The rotor core of a servo motor is a 50 mm stack of 0.5 mm sheets that carries ten magnets on its outside. The stack should reach the assembly line as one solid pack.

Interfaces, in mm from the centre:
- Shaft seat 36.05 across, to be gripped. Its keyway is 6 wide at 90°, floor at radius 15.5.
- Magnets: arcs of 32.5° with radial flanks, inner radius 32.05, outer radius 35.6, bonded on. All ten must end up evenly spaced.
- Tape is wound over the magnets at radius 35.6.

Peak torque is 21.5 N m and top speed 3000 rpm. Each motor takes 99 of these sheets, so the line needs 1,980,000 a year. The hundredth is an end sheet, a part of its own.

Nearly two million sheets a year call for a progressive die, and the die can do the joining too. Five half-sheared dimples give each sheet a 0.25 mm peg above and a pit below. The peg is 0.02 mm larger than the pit, so the sheets lock as they stack. The end sheet is pierced through there instead, which parts one pack from the next in the die.

The sheet is M400-50A, 64 mm across, which leaves 0.05 mm for the magnets' bond. Ten ridges stand between the magnets. The free gap there is 3.5°, or 1.95 mm, so a ridge 1.5 mm wide fits with room to push every magnet against the same side. At 0.8 mm high, the ridges stay well below the tape.

The bore is 36 mm, 0.05 mm tight on the seat, so the pack goes on warm. A tab 5.9 mm wide reaches 2 mm into the keyway. At peak torque, 50 mm of tab carries about 1265 N, or about 20 MPa on the 1.26 mm of flat flank inside the keyway. Five 5 mm holes lie between the dimples.

The part in FreeCAD (millimetres):

```python
"""Rotor lamination."""

from math import cos, radians, sin
import FreeCAD as App
import Part
from FreeCAD import Vector

SHEET_T = 0.5
DIMPLE_D, DIMPLE_H, DIMPLE_FIT = 2, 0.25, 0.02    # half-sheared interlocks: the die presses each sheet's pegs into the pits of the one before
POLES = 10
YOKE_D = 64
SEAT_D = 36
RIDGE_W = 1.5
RIDGE_H = 0.8
TAB_KEY_W, TAB_KEY_DEPTH = 6, 2.5
VENT_D, VENT_R = 5, 25

Z = Vector(0, 0, 1)


def polar(r, angle):
    return r * cos(radians(angle)), r * sin(radians(angle))


ROTOR_DIMPLES = [polar(VENT_R, 90 + 720 / POLES * k) for k in range(POLES // 2)]


def rounded_plate(length, width, radius):
    """Sheet-thick rectangle, centred on the origin, with rounded corners"""
    plate = Part.makeBox(length, width, SHEET_T, Vector(-length / 2, -width / 2, 0))
    corners = [e for e in plate.Edges if e.BoundBox.ZLength > SHEET_T / 2]
    return plate.makeFillet(radius, corners)


def rotor_sheet():
    """Ridges place the magnets and a tab keys it to the shaft"""
    sheet = Part.makeCylinder(YOKE_D / 2, SHEET_T)
    ridge = rounded_plate(2 * RIDGE_H, RIDGE_W, 0.3).translated(Vector(YOKE_D / 2, 0, 0))
    sheet = sheet.fuse([ridge.rotated(Vector(), Z, 360 / POLES * k) for k in range(POLES)])
    # the seat's seam lies under the tab
    sheet = sheet.cut(Part.makeCylinder(SEAT_D / 2, SHEET_T).rotated(Vector(), Z, 90))
    tab = rounded_plate(TAB_KEY_W - 0.1, 2 * TAB_KEY_DEPTH - 1, 0.5)
    sheet = sheet.fuse(tab.translated(Vector(0, SEAT_D / 2, 0)))
    vents = [polar(VENT_R, 270 + 720 / POLES * k) for k in range(POLES // 2)]
    sheet = sheet.cut([Part.makeCylinder(VENT_D / 2, SHEET_T, Vector(x, y, 0)) for x, y in vents])
    return sheet.removeSplitter()


dimples = ROTOR_DIMPLES
end = False

part = rotor_sheet()
pit_depth = SHEET_T if end else DIMPLE_H
part = part.cut([Part.makeCylinder(DIMPLE_D / 2, pit_depth, Vector(x, y, 0)) for x, y in dimples])
if not end:
    pegs = [Part.makeCylinder((DIMPLE_D + DIMPLE_FIT) / 2, DIMPLE_H, Vector(x, y, SHEET_T))
            for x, y in dimples]
    part = part.fuse(pegs).removeSplitter()

result = part
Part.show(result)
```
